The moving core of a solenoid slides 25.4 mm and works an engine's stop lever through a screwed-in rod.

Datum: the plunger's inner end, drawn out.
- Guide: brass tube, bore 23 mm.
- Fixed pole: flat land 25.4 mm behind the datum, carrying a cone 22 mm high, 16.5 mm across at its base, 8 mm at its tip. The flats must close fully.
- Outer stop: a bush of 19.6 mm bore, inner face at 63.6 mm, with a rubber buffer 6.8 mm long before it.
- A spring seat bears on the outer end, at 94.6 mm.
- Rod: M6, with a 4 mm dog point 3 mm long; it must bottom 14.5 mm deep. It is tightened to 6 N m while the plunger is held.
- 100 N across the rod's tip, 45.5 mm beyond the outer end.
- The bore is closed: trapped air must pass, but slowly.
- 20,000 a year, dry running.

Free-cutting steel carries flux well enough and turns quickly from bar. It would wear dry, so the guide is ground to 22.8 mm and gets 0.02 mm of hard chrome, which leaves 0.16 mm of play.

The guide is 56.8 mm long. A 100 N push at the tip loads its front edge with 100 × 140.1 / 56.8 = 247 N. Ahead of it the shank drops to 19 mm, and the shoulder between them meets the buffer. The shank has 0.3 mm a side in the bush, more than the plunger can lean.

The hollow in the inner end runs from 17.3 to 8.4 mm and is 23 mm deep. That clears the cone by 0.4 mm at the sides and 1 mm at the tip, so the flat ring seats first.

A groove 1 mm wide and 0.4 mm deep along the guide lets air past and damps the motion. Two flats, 17 mm apart, take a spanner. The M6 thread is 13 mm deep over a flat floor for the dog point.

The part in FreeCAD (millimetres):

```python
"""Plunger. The moving core: hollow cone toward the pole, ground guide with an air groove, shank with spanner flats, tapped M6 over a flat floor."""

import FreeCAD as App
import Part
from FreeCAD import Vector

stroke = 25.4
lead_in = 0.4
pole_at, cone_base_d, cone_tip_d, cone_h = 7, 16.5, 8, 22  # the long cone pulls evenly over the stroke, the flat land round it holds
liner_d = 24
liner_wall = 0.5
liner_bore = liner_d - 2 * liner_wall
plunger_d = liner_bore - 0.2  # before 0.02 a side of hard chrome
shank_d, shoulder_at, plunger_end = 19, 89.2, 127
flats_af, flats_len = 17, 9  # for a spanner
hollow_d, hollow_floor_d, hollow_deep = cone_base_d + 0.8, cone_tip_d + 0.4, cone_h + 1  # clear of the cone, so that the flat land seats
vent_w, vent_deep = 1, 0.4  # throttles the air that passes the plunger, and so damps it
plunger_at = pole_at + stroke
guide_len = shoulder_at - plunger_at
rod_d, rod_pitch, rod_len, rod_end = 6, 1, 60, 172.5  # M6 x 1 for the stop lever's swivel
tap_deep = 13
rod_in = plunger_end - rod_end + rod_len


def outline(*corners):
    """A half section through (radius, z) corners."""
    points = [Vector(r, 0, z) for r, z in corners]
    return Part.Face(Part.makePolygon(points + points[:1]))


def plunger_outline():
    r, shank, length, core = plunger_d / 2, shank_d / 2, plunger_end - plunger_at, (rod_d - rod_pitch) / 2
    return outline((0, hollow_deep), (hollow_floor_d / 2, hollow_deep), (hollow_d / 2, 0), (r - lead_in, 0), (r, lead_in), (r, guide_len - lead_in), (r - lead_in, guide_len),
                   (shank, guide_len), (shank, length - lead_in), (shank - lead_in, length), (rod_d / 2, length), (rod_d / 2, length - tap_deep),
                   (core, length - tap_deep), (core, length - rod_in), (0, length - rod_in))


plunger = plunger_outline().revolve(Vector(0, 0, 0), Vector(0, 0, 1), 360)
vent = Part.makeBox(vent_w, 2 * vent_deep, guide_len, Vector(-vent_w / 2, plunger_d / 2 - vent_deep, 0))
plunger = plunger.cut(vent)
flats_at = plunger_end - plunger_at - flats_len
for x in (flats_af / 2, -flats_af / 2 - shank_d):
    plunger = plunger.cut(Part.makeBox(shank_d, shank_d, flats_len, Vector(x, -shank_d / 2, flats_at)))

result = plunger
Part.show(result)
```
